- Compound gear in the middle of a micro servo's train.
- It shares the output's axis but turns independently, on a 1.2 mm steel shaft. Datum: the shaft's collar, on which it rests, z = 0.
- Driven by a pinion 6.0 mm away: 9 teeth, module 0.3, shift +0.6, tip radius 1.8 mm, z = −0.25 to 1.2.
- Drives a wheel on the same parallel axis: 23 teeth, module 0.4, shift −0.45, tip radius 4.83 mm, z = 1.35 to 3.15.
- The output gear's underside is at z = 3.4. The nearest case wall is 5.2 mm from the axis.
- Pressure angle 20°, backlash 0.03 mm in each mesh.
- At stall it passes on 13.7 N·mm; unloaded it turns at 1,000 rpm.
- Damp air, greased. Yearly quantity 200,000.

Both centre distances are 6.0 mm, which settles the teeth: 31 of module 0.3 on the wheel and 7 of module 0.4 on the pinion.

The pinion is the weak end. At stall its teeth carry 13.7 / 1.4 = 9.8 N over a 1.8 mm face. I estimate just under 50 MPa at the root, to be tested, against about 65 MPa at which acetal yields. Acetal therefore still serves, and it keeps its bore in damp. A shift of +0.45 thickens the roots and leaves 0.45 mm of rim round the 1.23 mm bore.

The wheel's face is 1.1 mm. Its 4.79 mm tip radius leaves about 0.4 mm to the wall. The pinion ends at z = 3.2, so the gear has 0.2 mm of end play of its own and cannot be clamped between collar and output gear.

Three gate wells, 0.25 mm deep, keep the scars below the running face.

CAD program (CadQuery, mm):

```python
"""Second gear."""

import math
import cadquery as cq

UPPER_SEAM = 15.4
LEAD_IN = 0.15
PLAY = 0.03  # on the diameter of a bearing on a steel shaft
STAGES = ((0.2, 9, 47, 0.9), (0.3, 9, 31, 1.1), (0.4, 7, 23, 1.8), (0.4, 7, 23, 4))
TIP_RADII = ((1.18, 4.82), (1.8, 4.79), (1.95, 4.83), (1.95, 4.83))  # pinion, wheel
PRESSURE_ANGLE = 20
SHIFTS = (0.45, 0.6, 0.45, 0.45)  # modules, plus on pinions and minus on wheels
TIP_CLEARANCE = 0.25  # modules
BACKLASH = 0.03  # in each mesh
WHEEL_GAP = 0.25
GATE_WELL = (1.3, 0.25)  # across, deep: it sinks a gate's scar under the running face
GATE_R = 2.6  # from the axis
GATES = 3
SECOND_END_PLAY = 0.2
THRUST_BOSS = (2.6, 0.2)  # across, high
CENTRES = [module * (pinion + wheel) / 2 for module, pinion, wheel, _ in STAGES]
WHEEL_Z = [UPPER_SEAM + THRUST_BOSS[1] + sum(stage[3] + WHEEL_GAP for stage in STAGES[:k]) for k in range(4)]
SENSOR_D = 1.2


def polar(radius, degrees):
    return (radius * math.cos(math.radians(degrees)), radius * math.sin(math.radians(degrees)))


def gear_outline(z, stage, is_pinion):
    """Shifted involute teeth, the first of them on +X. Below the working flank, one full curve runs into the root."""
    module, pinion, wheel, _ = STAGES[stage]
    pinion_tip, wheel_tip = TIP_RADII[stage]
    teeth, shift, tip, mate_tip = (pinion, SHIFTS[stage], pinion_tip, wheel_tip) if is_pinion else (wheel, -SHIFTS[stage], wheel_tip, pinion_tip)
    root = CENTRES[stage] - mate_tip - TIP_CLEARANCE * module
    alpha = math.radians(PRESSURE_ANGLE)
    base = module * teeth / 2 * math.cos(alpha)
    mate_base = CENTRES[stage] * math.cos(alpha) - base
    at_base = (math.pi / 2 + 2 * shift * math.tan(alpha) - BACKLASH / module / 2) / teeth + math.tan(alpha) - alpha

    def roll(radius):
        return math.acos(min(base / radius, 1))

    def half_tooth(radius):
        return math.degrees(at_base - math.tan(roll(radius)) + roll(radius))

    foot = math.hypot(base, max(CENTRES[stage] * math.sin(alpha) - math.sqrt(mate_tip**2 - mate_base**2), 0))
    flank = [foot + (tip - foot) * part for part in (0, 0.05, 0.15, 0.4, 0.7, 1)]
    half_pitch, heading = 180 / teeth, half_tooth(foot) - math.degrees(roll(foot))
    run = (polar(foot, half_tooth(foot) - half_pitch)[0] - root) / polar(1, heading - half_pitch)[0]

    outline = cq.Workplane("XY", origin=(0, 0, z)).moveTo(*polar(root, -half_pitch))
    for tooth in range(teeth):
        turn = 360 * tooth / teeth

        def root_curve(side):
            start = polar(foot, turn + side * half_tooth(foot))
            back = polar(run, turn + side * heading)
            return [polar(root, turn + side * half_pitch), (start[0] - back[0], start[1] - back[1]), start]

        rising = [polar(r, turn - half_tooth(r)) for r in flank]
        falling = [polar(r, turn + half_tooth(r)) for r in reversed(flank)]
        outline = (
            outline.bezier(root_curve(-1))
            .spline(rising)
            .threePointArc(polar(tip, turn), falling[0])
            .spline(falling)
            .bezier(root_curve(1)[::-1])
        )
    # cleaning joins the two halves of each root into one curve
    return cq.Workplane(obj=cq.Face.makeFromWires(outline.wire().val()).clean())


stage = 1
shaft = SENSOR_D

face = STAGES[stage][3]
top = WHEEL_Z[3] - SECOND_END_PLAY - WHEEL_Z[stage]
gear = gear_outline(0, stage, False).extrude(face)
gear = gear.union(gear_outline(face, stage + 1, True).extrude(top - face))

across, deep = GATE_WELL
well = cq.Solid.makeCone(across / 2, across / 2 - deep / 2, deep)
gear = gear.cut(cq.Workplane("XY").polarArray(GATE_R, 0, 360, GATES).eachpoint(lambda loc: well.moved(loc)))

gear = gear.cut(cq.Workplane("XY").circle((shaft + PLAY) / 2).extrude(top))
gear = gear.faces("<Z").edges("%CIRCLE").edges(cq.selectors.RadiusNthSelector(0)).chamfer(LEAD_IN)

result = gear
```
